In a 30 A solar connector this female contact has to grip a 4 mm pin that enters 8.2 mm deep, with a push of no more than about 25 N, and keep its pressure for life at up to 85 °C. Its length is 33 mm from the cable end, which is the datum, to a housing lip with a 4.15 mm hole that stops its mouth; on the way in it passes a 5.3 mm collar and then lies in a 5 mm guide. The rear takes a 2.5 to 6 mm² stranded conductor, fixed with a hand crimper, and from 9.4 mm a steel retaining band, 5.1 mm long and 0.15 thick, is closed on a 4.3 mm seat. Strip dies will make 2,000,000 a year, with slots no narrower than 0.8 of the strip's thickness.

Pressure that lasts needs a spring copper, so I roll the tube from 0.35 mm age-hardened CuCr1Zr and tin it.

Leaves free at the mouth would be too soft at this length. Nine leaves, 9 mm long, are therefore tied at both ends, coined to 0.26 mm and bowed in to a 3.8 mm waist. The pin lifts each by 0.1 mm, and each presses with about 5 N at roughly 480 MPa. At a friction of 0.5 the push is about 22 N. The slots are 0.4 mm wide, above the die's limit.

The mouth ring has a 4.1 mm bore, which clears the pin by 0.05 mm a side, and the pin's tip ends 2 mm past the waist. Dovetails lock the seam in the rings at both ends of the leaves, which would otherwise spread it.

The tail has a U crimp with serrated wings, and a 0.25 mm groove takes the band.

The part in CadQuery (millimetres):

```python
"""Socket contact. Nine leaves bow in to a waist between two dovetailed rings, which clear the pin."""

from math import cos, radians, sin, tan
import cadquery as cq

STRIP, SEAM, TUBE_D, TUBE_X = 0.35, 0.06, 4.8, 6.7  # the pin's tail is as wide as the socket, so one band and collar fit both
WING_L, WING_FLARE, WING_R, WING_Z = 4.2, 10, 0.7, 3
SERRATIONS, SERRATION_PITCH, SERRATION_W, SERRATION_H, SERRATION_RISE = 4, 0.9, 0.35, 0.08, 1.6
PIPS, PIP_X, PIP_D, PIP_H = 3, 7.7, 1.4, 0.3
SOCKET_L, SOCKET_BEVEL, LEAVES, LEAF_X, LEAF_L, LEAF_SLOT = 33, 0.12, 9, 22.3, 9, 0.4
WAIST_L, WAIST_D, LEAF_T = 0.6, 3.8, 0.26  # the leaves are coined thinner; each presses on the pin with about 5 N
DOVETAILS, DOVETAIL_H, DOVETAIL_NECK = ((18.5, 1.6), (32.15, 0.8)), 0.35, 0.7  # place and width; the neck as a share of the width
BAND_X = 9.4
BAND_L = 5.1
BAND_SEAT_D = 4.3
SERRATION_XS = [WING_L / 2 + (k - (SERRATIONS - 1) / 2) * SERRATION_PITCH for k in range(SERRATIONS)]


def dovetail(x, width):
    neck = DOVETAIL_NECK * width
    return [(x + w / 2, y) for w, y in ((-neck, 0), (-width, DOVETAIL_H), (width, DOVETAIL_H), (neck, 0))]


def wing_plane(depth=0):
    """The outer face of the wing at +Y, or a plane that deep inside it."""
    r, flare = TUBE_D / 2 - depth, radians(WING_FLARE)
    return cq.Plane(origin=(0, r * cos(flare), -r * sin(flare)), xDir=(1, 0, 0), normal=(0, -cos(flare), sin(flare)))


def rolled(wall, locks=(), leaves=0, slot=LEAF_SLOT):
    """A tube of that wall with its seam on top, slots between its leaves, and an open crimp at its tail."""
    height = (WING_Z + TUBE_D / 2 * sin(radians(WING_FLARE))) / cos(radians(WING_FLARE))
    drop = TUBE_D * tan(radians(WING_FLARE))
    tube = wall.revolve(360, (0, 0, 0), (1, 0, 0))

    # the tail is open above the axis
    opening = (
        cq.Workplane("XY")
        .box(TUBE_X + 1, 2 * TUBE_D, TUBE_D, centered=(False, True, False))
        .translate((-1, 0, 0))
        .edges("|Y")
        .fillet(STRIP)
    )
    # the trough ends where the wings leave it
    trough_end = (
        cq.Workplane("YZ")
        .polyline([(0, 0), (TUBE_D, -drop), (0, TUBE_D), (-TUBE_D, -drop)])
        .close()
        .extrude(WING_L)
    )
    wings = (
        cq.Workplane(wing_plane())
        .rect(WING_L, height, centered=False)
        .extrude(STRIP)
        .faces(">Z")
        .edges("<X or >X")
        .fillet(WING_R)
        .mirror("XZ", union=True)
    )
    seam = (
        cq.Workplane("XY")
        .polyline([(WING_L, 0), *[p for lock in locks for p in dovetail(*lock)], (SOCKET_L + 1, 0)])
        .offset2D(SEAM / 2)
        .extrude(TUBE_D)
    )
    tube = tube.cut(opening).cut(trough_end).union(wings).cut(seam)

    leaf_slot = cq.Workplane("XY").center(LEAF_X + LEAF_L / 2, 0).slot2D(LEAF_L + SEAM, slot).extrude(TUBE_D)
    for k in range(leaves):
        tube = tube.cut(leaf_slot.rotate((0, 0, 0), (1, 0, 0), 360 * k / leaves))
    return tube


def grooved(outside, inside):
    """A contact's wall: the tail and the band's groove, then these rows."""
    back, front, bore, seat_bore = BAND_X - SEAM, BAND_X + BAND_L, TUBE_D - 2 * STRIP, BAND_SEAT_D - 2 * STRIP
    outer = [(0, TUBE_D), (back, TUBE_D), (back, BAND_SEAT_D), (front, BAND_SEAT_D), (front, TUBE_D), *outside]
    inner = [(0, bore), (back - 2 * STRIP, bore), (back - STRIP / 2, seat_bore), (front + STRIP / 2, seat_bore), *inside]
    return cq.Workplane("XY").polyline([(x, d / 2) for x, d in outer + inner[::-1]]).close()


def embossing(depth):
    """The serrations and pips, as they stand on the tube's face that deep in its wall."""
    tool = (
        cq.Workplane("XY")
        .pushPoints([(x, TUBE_D / 2 - depth) for x in SERRATION_XS])
        .rect(SERRATION_W, 2 * SERRATION_H)
        .revolve(180 - 2 * WING_FLARE, (0, 0, 0), (1, 0, 0))
        .rotate((0, 0, 0), (1, 0, 0), 180 + WING_FLARE)
    )
    on_wings = (
        cq.Workplane(wing_plane(depth))
        .pushPoints([(x, SERRATION_RISE / 2) for x in SERRATION_XS])
        .rect(SERRATION_W, SERRATION_RISE)
        .extrude(SERRATION_H, both=True)
        .mirror("XZ", union=True)
    )
    tool = tool.union(on_wings)

    r = (PIP_D - depth) / 2
    pip = cq.Workplane(
        obj=cq.Solid.makeCone(r, r - STRIP, 2 * PIP_H, cq.Vector(PIP_X, 0, TUBE_D / 2 - depth - PIP_H), cq.Vector(0, 0, 1))
    )
    for k in range(PIPS):
        tool = tool.union(pip.rotate((0, 0, 0), (1, 0, 0), 180 + 360 * k / PIPS))
    return tool


def contact(wall, locks=(), leaves=0):
    """The tube as the sizing die leaves it, with serrations round the crimp and pips behind the band."""
    return rolled(wall, locks, leaves).union(embossing(0)).cut(embossing(STRIP))


bore, front = TUBE_D - 2 * STRIP, LEAF_X + LEAF_L
waist = [(LEAF_X, TUBE_D), *[(LEAF_X + (LEAF_L + side * WAIST_L) / 2, WAIST_D + 2 * LEAF_T) for side in (-1, 1)], (front, TUBE_D)]
wall = grooved([*waist, (SOCKET_L, TUBE_D)],
               [(BAND_X + BAND_L + 2 * STRIP, bore), (LEAF_X - LEAF_T, bore), *[(x, d - 2 * LEAF_T) for x, d in waist],
                (front + LEAF_T, bore), (SOCKET_L - 2 * SOCKET_BEVEL, bore), (SOCKET_L, bore + 2 * SOCKET_BEVEL)])

result = contact(wall, DOVETAILS, LEAVES)
```
